Two folding propeller blades are held between a hub and an upper plate. Design the plate. Annual quantity is 2,000.

Put the origin on the rotor's axis, with z = 0 at the plate's underside. The blades pivot at y = ±40. On each pivot a plastic washer, 28 mm across, touches the underside and must be fully backed. A steel bush 10.96 mm across stands 2.3 mm above z = 0, with a 0.3 mm chamfer at its end. An M6 button-head screw comes down through the bush into the hub.

At 3,800 rpm each blade pulls outward with 6 kN. The hub takes half through the lower end of the bush, and the plate must take the other half. The screw is to clamp only. The blades swing by hand when stowed. Spray and fertiliser reach everything.

The two 3 kN pulls oppose each other, so the plate is a tie bar between the bushes. I cut it by laser from 5 mm 7075-T6 and mill the seats.

Each end is a 32 mm disc, which backs the whole washer. Between them the waist is 22 mm wide with 10 mm fillets. The top has a sunk panel, 12 x 52 mm and 0.8 mm deep. Through the panel about 100 mm² remains, so the tie carries 30 MPa in plain tension. The bushes pull about 1.3 mm below the middle of that section, and this bending, 3,000 N x 1.3 mm = 3.9 N m, adds up to 49 MPa at the underside. Some 80 MPa in all is still far below the alloy's yield of about 500 MPa.

The tight spot is the bush. Its seat is 11 mm across and 2.5 mm deep, and some 2 mm of full bush bears in it: 3,000 N / (10.96 x 2) is about 140 MPa. That is why I choose the hard alloy. The screw hole above is 6.6 mm, so the screw stays out of the load path.

Bare, this alloy pits in fertiliser, and the steel bush makes it worse. So the plate is anodised all over after milling, and the seats must measure 11 mm with the coating on: a coat of 0.02 mm narrows a seat by about as much, which is half of the bush's 0.04 mm of play.

The model, in CadQuery:

```python
"""Hub plate."""

import cadquery as cq

CLEAR = {3: 3.4, 4: 4.5, 5: 5.5, 6: 6.6, 8: 8.4}  # clearance holes
HUB_W = 32
BLADE_PIVOT = 40
HUB_PLATE_T = 5
BLADE_BOLT, BLADE_BUSH_D, BUSH_SEAT, HUB_PLATE_PANEL = 6, 11, 2.5, (12, 52, 0.8)  # the bush is let into hub and plate and takes the blade's 6 kN in double shear; the screw only clamps

PIVOTS = [(0, BLADE_PIVOT), (0, -BLADE_PIVOT)]
HUB_PANEL = cq.Sketch().rect(HUB_PLATE_PANEL[0], HUB_PLATE_PANEL[1]).vertices().fillet(4.5)

plate = (
    cq.Workplane("XY")
    .pushPoints(PIVOTS)
    .circle(HUB_W / 2)
    .extrude(HUB_PLATE_T)
    .union(cq.Workplane("XY").rect(HUB_W - 10, 2 * BLADE_PIVOT).extrude(HUB_PLATE_T))
    .edges("|Z")
    .filter(lambda e: abs(e.Center().y) < BLADE_PIVOT - 1)
    .fillet(10)
)

plate = (
    plate.faces("<Z")
    .workplane(origin=(0, 0, 0))
    .pushPoints(PIVOTS)
    .cboreHole(CLEAR[BLADE_BOLT], BLADE_BUSH_D, BUSH_SEAT)
)

plate = (
    plate.faces(">Z")
    .workplane(origin=(0, 0, 0))
    .placeSketch(HUB_PANEL)
    .cutBlind(-HUB_PLATE_PANEL[2])
)

result = plate
```
